- Drives the hollow input of a robot's roll reducer by a toothed belt.
- Belt: HTD 5M, 9 mm wide. The motor's pulley has 24 teeth and a flange on the side away from the reducer; the drive needs 35 to 24.
- Datum: end face of the reducer's input shaft; distances away from the reducer.
- Shaft: 42 mm outside, 29 mm bore, six M3 threads 4.5 mm deep on a 35.5 mm circle. The reducer's fixed back lies at −6.
- The belt's middle runs at 6.25 mm, in a round room of 68 mm.
- A 27 mm tube with cables passes through.
- The belt is hung on this pulley first, from the side away from the reducer. The motor's pulley then enters the slack loop.
- Peak torque 3.6 N m, about 2,060 rpm. 800 a year.

Standard pulleys come with a hub for a solid shaft. This one must leave a 29 mm hole for the cable tube, so we turn it from 6061 and mill the 35 tooth gaps. The peak belt pull is only 3.6 N m / 27.9 mm = 130 N.

A 5 mm deep recess fits over the 42 mm shaft and centres the pulley, ending 1 mm from the reducer's back. Six M3 × 16 screws pass through the body and reach 3.5 mm into the shaft.

The toothed face is 12.5 mm wide, which gives the 9 mm belt 1.75 mm on each side. There is one flange, 60 mm across, on the reducer's side. The other side is open, so the belt slides on; the motor pulley's flange keeps it from running off that way.

The model, in build123d:

```python
"""Roll pulley."""

import math
from collections import namedtuple
from build123d import *

LEAD = 0.8  # lead-in chamfer of seats and spigots
PITCH = {3: 0.5, 4: 0.7, 5: 0.8, 6: 1, 8: 1.25, 10: 1.5, 12: 1.75, 14: 2}
CLEAR = {3: 3.4, 4: 4.5, 5: 5.5, 6: 6.6, 8: 9, 10: 11, 14: 15.5}
BELT_PITCH = 5
BELT_LAND = 0.57
ROLL_BELT = (35, 51)
GROOVE_R, GROOVE_DEPTH, GROOVE_FLARE, GROOVE_TIP = 1.65, 2.16, 6, 0.5  # root radius, depth, angle of the flanks, radius at the tips
PULLEY_FLANGE = 1.2


def polar(r, angle, x=0, y=0):
    return x + r * math.cos(math.radians(angle)), y + r * math.sin(math.radians(angle))


def ring(pcd, count, start=0):
    return [polar(pcd / 2, start + 360 * k / count) for k in range(count)]


def above(z, x=0, y=0):
    return Plane((x, y, z), (1, 0, 0), (0, 0, 1))


def outline(circles, inset=0):
    """Arcs and tangents that run anticlockwise round circles (x, y, r)."""
    circles = [(Vector(x, y), r - inset) for x, y, r in circles]
    if len(circles) == 1:
        return Wire.make_circle(circles[0][1], Plane(circles[0][0], (0, 1, 0), (0, 0, 1)))
    pairs = list(zip(circles, circles[1:] + circles[:1]))
    normals = [math.degrees(math.atan2((b - a).Y, (b - a).X) - math.acos((p - q) / (b - a).length)) for (a, p), (b, q) in pairs]
    edges = []
    for k, ((a, p), (b, q)) in enumerate(pairs):
        start, sweep_angle = normals[k - 1], (normals[k] - normals[k - 1]) % math.copysign(360, p)
        edges.append(Edge.make_three_point_arc(*(polar(p, start + f * sweep_angle, a.X, a.Y) for f in (0, 0.5, 1))))
        edges.append(Edge.make_line(polar(p, normals[k], a.X, a.Y), polar(q, normals[k], b.X, b.Y)))
    return Wire(edges)


def oblong(u0, u1, half, r, r1=None):
    """Circles of a rounded rectangle."""
    r1 = r1 or r
    return [(u0 + r, r - half, r), (u1 - r1, r1 - half, r1), (u1 - r1, half - r1, r1), (u0 + r, half - r, r)]


def turned(plane, profile):
    """A solid of revolution about the plane's normal: (radius, height), and a corner radius where there is a third number."""
    with BuildSketch(mode=Mode.PRIVATE) as half:
        Polygon(*(p[:2] for p in profile), align=None)
        for r, h, corner in (p for p in profile if len(p) == 3):
            fillet(half.vertices().sort_by_distance((r, h))[0], corner)
    return plane * Solid.revolve(Plane.YZ * half.face(), 360, Axis.Z)


def slab(plane, circles, h0, h1):
    return Solid.extrude(plane.offset(h0) * Face(outline(circles)), plane.z_dir * (h1 - h0))


def half_section(profile):
    """The face that a round piece is revolved from: (radius, z)."""
    return Face(Wire.make_polygon([(0, r, z) for r, z in profile]))


Holes = namedtuple("Holes", "name plane spots d depth kind through pitch run_out", defaults=["tap", False, None, 3])
Groove = namedtuple("Groove", "name plane line width depth")


def hole_profile(holes):
    r, depth = holes.d / 2, holes.depth
    if holes.through or holes.kind == "spot":
        return [(0, 0), (r, 0), (r, -depth), (0, -depth)]
    if holes.kind == "jig ream":
        return [(0, 0), (r, 0), (r, -depth), (0, -depth - r * math.tan(math.radians(31)))]
    pitch = holes.pitch or PITCH.get(holes.d)
    core, extra = {"tap": (r - (pitch or 0) / 2, holes.run_out * (pitch or 0)), "ream": (r - 0.1, 1.5), "drill": (r, 0)}[holes.kind]
    step = [(core, -depth), (core, -depth - extra)] if extra else []
    return [(0, 0), (r, 0), (r, -depth), *step, (0, -depth - extra - core * math.tan(math.radians(20)))]


def cutters(feature):
    """The solids that a machined feature takes away."""
    if isinstance(feature, Holes):
        hole = Solid.revolve(half_section(hole_profile(feature)), 360, Axis.Z)
        return [feature.plane.location * Pos(u, v) * hole for u, v in feature.spots]
    if isinstance(feature, Groove):
        _, plane, line, width, depth = feature
        return [Solid.extrude(plane * Face(outline(line, -width / 2), [outline(line, width / 2)]), plane.z_dir * -depth)]
    if isinstance(feature.size, tuple):
        w, h, r = feature.size
        return [slab(feature.plane, oblong(-w / 2, w / 2, h / 2, r), 0, feature.height)]
    r, h = feature.size / 2, feature.height
    mouth = [(r, h - LEAD), (r + LEAD, h)] if feature.fit else [(r, h)]
    return [turned(feature.plane, [(0, 0), (r, 0), *mouth, (0, h)])]


def machine(features):
    """Cuts seats and holes into the part that is being built."""
    for feature in features:
        add(cutters(feature), mode=Mode.SUBTRACT, clean=False)


def pitch_radius(teeth):
    return teeth * BELT_PITCH / (2 * math.pi)


ROLL_INPUT_D = 42
ROLL_INPUT_SCREWS = ring(35.5, 6)
ROLL_PULLEY_T = 12.5
ROLL_PULLEY_R = pitch_radius(ROLL_BELT[0]) - BELT_LAND
ROLL_PULLEY = [(24, -5), (24, -PULLEY_FLANGE), (30, -PULLEY_FLANGE), (30, ROLL_PULLEY_T), (14.5, ROLL_PULLEY_T), (14.5, 0), (ROLL_INPUT_D / 2, 0), (ROLL_INPUT_D / 2, -4.5), (ROLL_INPUT_D / 2 + 0.5, -5)]
ROLL_PULLEY_CUTS = [Holes("input screws", above(ROLL_PULLEY_T), ROLL_INPUT_SCREWS, CLEAR[3], ROLL_PULLEY_T, "drill", True)]


def pulley_teeth(teeth):
    """The circles that an HTD 5M pulley's outline runs round: a tip radius, the groove's root, a tip radius, for each groove."""
    r = pitch_radius(teeth) - BELT_LAND
    root, tip = r - GROOVE_DEPTH + GROOVE_R, r - GROOVE_TIP
    half = GROOVE_FLARE + math.degrees(math.asin((GROOVE_R + GROOVE_TIP - polar(root, GROOVE_FLARE)[1]) / tip))
    return [(*polar(radius, 360 * k / teeth + angle), size) for k in range(teeth) for radius, angle, size in ((tip, -half, GROOVE_TIP), (root, 0, -GROOVE_R), (tip, half, GROOVE_TIP))]


with BuildPart() as pulley:
    revolve(half_section(ROLL_PULLEY), Axis.Z)
    with BuildSketch():
        Circle(ROLL_PULLEY_R + 5)
        add(Face(outline(pulley_teeth(ROLL_BELT[0]))), mode=Mode.SUBTRACT)
    extrude(amount=ROLL_PULLEY_T, mode=Mode.SUBTRACT)
    machine(ROLL_PULLEY_CUTS)

result = pulley.part
```
